A two-wheel robot needs a third point of support at its nose: a loose 13 mm steel ball that rolls any way at up to 0.85 m/s. Design the piece that holds it.

Datum is the underside of the robot's flange, with z down; the floor is at 17.5 mm and the ball's centre at 11 mm. The flange is flat from 7 mm ahead of the ball's centre to 5.5 mm behind it, and 1.5 mm thick. It has two tapped M2.5 holes, 20 mm to the left and right of the ball. The screws are 5 mm long with 5 mm heads, driven from below. A cable tie crosses under the flange at the centre, 14.5 mm long crosswise, 2.5 mm wide and 0.9 mm deep.

The ball carries up to 4 N. It must stay in when the robot is lifted, and pass over 1 mm mat joints. Indoor use, 3,000 a year.

The ball slides in its seat, so I choose acetal for low friction and injection mould the base in one piece. A cup of 6.6 mm radius gives 0.1 mm play. Its wall is 2 mm thick, and the hollow behind it leaves 2.4 mm under the flange for the 0.9 mm tie.

Two posts guide the ball fore and aft. Two claws at its sides reach past the equator to a 12.3 mm mouth, so the 13 mm ball snaps in and stays when lifted. The claws end at 15 mm, 2.5 mm above the floor, which clears the mat joints.

The catches are undercuts. Windows at the claws' feet let core pins rise through the mounting face to form them, with 3 degrees of draft where steel shuts on steel.

The plate is a 3 mm thick diamond, about 50 x 24 mm, long toward the screws. Counterbores 1.4 mm deep leave 1.6 mm under the heads, so 3.4 mm of screw reaches right through the flange.

The part in build123d (millimetres):

```python
"""Caster base."""

import math
from build123d import *

BOTH = (-1, 1)
WALL_H = 33
AXLE_DROP = 18
TYRE_D = 65
DECK_Z = TYRE_D / 2 + AXLE_DROP
FLANGE_Z = DECK_Z - WALL_H
CASTER_PITCH = 40
CASTER_HOLE = 2.8
BALL_D, BALL_PLAY = 13, 0.1
BALL_Z = FLANGE_Z - BALL_D / 2
CUP_R = BALL_D / 2 + BALL_PLAY
DIAMOND_W, DIAMOND_L, DIAMOND_TIP_R, DIAMOND_SIDE_R, PLATE_T = 25.4, 75, 6, 14, 3
COUNTERBORE_D, COUNTERBORE_H = 5.4, 1.4
MOUND_R, MOUND_TOP_R, MOUND_H, CASTER_WALL, ROOM_H = 11.3, 7.3, 7.8, 2, 4.2
FINGER_W, POST_T, POST_H = 4.2, 4.2, 14.5
CLAW_H, CLAW_FOOT_R, CLAW_TIP_R, CLAW_BOW, CATCH = 15, 10.8, 7.7, 0.8, 0.35
CATCH_R = BALL_D / 2 - CATCH
CATCH_Z = BALL_Z + math.sqrt(CUP_R ** 2 - CATCH_R ** 2)
DRAFT, EDGE_R = 1, 0.4
SHUT_OFF = 3  # draft of the claws' sides and their windows, where the mould's core pins shut on its cavity
SHUT_SLOPE, WINDOW_R = math.tan(math.radians(SHUT_OFF)), CUP_R - 2.4


def claw_band():
    """The drafted slice along y in which the caster's two claws lie."""
    with BuildPart() as band:
        with BuildSketch():
            Rectangle(FINGER_W + 2 * BALL_Z * SHUT_SLOPE, 3 * MOUND_R)
        extrude(amount=CLAW_H + 1, taper=SHUT_OFF)
    return band.part


def caster_hollow():
    """The room under the mound, and the windows through which the mould forms the claws' catches"""
    dome = CUP_R + CASTER_WALL
    with BuildPart() as hollow:
        with BuildSketch(Plane.XZ):
            with BuildLine():
                Polyline((CUP_R, BALL_Z), (CUP_R + 0.2, 0), (WINDOW_R - CATCH_Z * SHUT_SLOPE, 0), (WINDOW_R, CATCH_Z), (CATCH_R, CATCH_Z))
                RadiusArc((CATCH_R, CATCH_Z), (CUP_R, BALL_Z), CUP_R)
            make_face()
        revolve(axis=Axis.Z)
        add(claw_band(), mode=Mode.INTERSECT)
        with BuildSketch(Plane.XZ) as room:
            Polygon((0, 0), (dome, 0), (dome - 0.2, PLATE_T / 2), (CUP_R - 0.4, ROOM_H), (0, ROOM_H), align=None)
            with Locations((0, BALL_Z)):
                Circle(dome, mode=Mode.SUBTRACT)
            fillet([v for v in room.vertices() if v.X > 1 and v.Y > 1], EDGE_R)
        revolve(axis=Axis.Z)
    return hollow.part


root = PLATE_T - 1  # posts and claws start inside the plate
with BuildPart() as base:
    with BuildSketch() as plate:
        Polygon((DIAMOND_W / 2, 0), (0, DIAMOND_L / 2), (-DIAMOND_W / 2, 0), (0, -DIAMOND_L / 2), align=None)
        fillet([v for v in plate.vertices() if abs(v.X) < 0.01], DIAMOND_TIP_R)
        fillet([v for v in plate.vertices() if abs(v.Y) < 0.01], DIAMOND_SIDE_R)
    extrude(amount=PLATE_T, taper=DRAFT)
    fillet(base.edges().group_by(Axis.Z)[-1], EDGE_R)
    with BuildSketch(Plane.XZ):
        with BuildLine():
            Polyline((MOUND_TOP_R, MOUND_H), (0, MOUND_H), (0, PLATE_T), (MOUND_R, PLATE_T))
            TangentArc((MOUND_TOP_R, MOUND_H), (MOUND_R, PLATE_T), tangent=(0.15, -1))
        make_face()
    revolve(axis=Axis.Z)
    with Locations((0, 0, BALL_Z)):
        Sphere(CUP_R, mode=Mode.SUBTRACT)
    # Two posts guide the ball fore and aft
    with BuildPart(mode=Mode.PRIVATE) as post:
        with BuildSketch(Plane.XY.offset(root)):
            Rectangle(POST_T, FINGER_W)
        extrude(amount=POST_H - root, taper=DRAFT)
        fillet(post.edges() - post.edges().group_by(Axis.Z)[0], EDGE_R)
    with GridLocations(2 * (CUP_R + BALL_PLAY) + POST_T, 0, 2, 1):
        add(post.part)
    # Two claws reach past its equator, each with a lead-in above the catch
    with BuildPart(mode=Mode.PRIVATE) as claws:
        with BuildSketch(Plane.XZ) as claw:
            with BuildLine():
                Polyline((CLAW_FOOT_R, root), (CATCH_R, root), (CATCH_R, CATCH_Z), (CUP_R, CLAW_H), (CLAW_TIP_R, CLAW_H))
                SagittaArc((CLAW_TIP_R, CLAW_H), (CLAW_FOOT_R, root), CLAW_BOW)
            make_face()
            fillet(claw.vertices().group_by(Axis.Y)[-1].sort_by(Axis.X)[-1], EDGE_R)
        revolve(axis=Axis.Z)
        add(claw_band(), mode=Mode.INTERSECT)
    add(claws.part)
    add(caster_hollow(), mode=Mode.SUBTRACT)
    with Locations(*[(0, s * CASTER_PITCH / 2, PLATE_T) for s in BOTH]):
        CounterBoreHole(CASTER_HOLE / 2, COUNTERBORE_D / 2, COUNTERBORE_H)

result = base.part
```
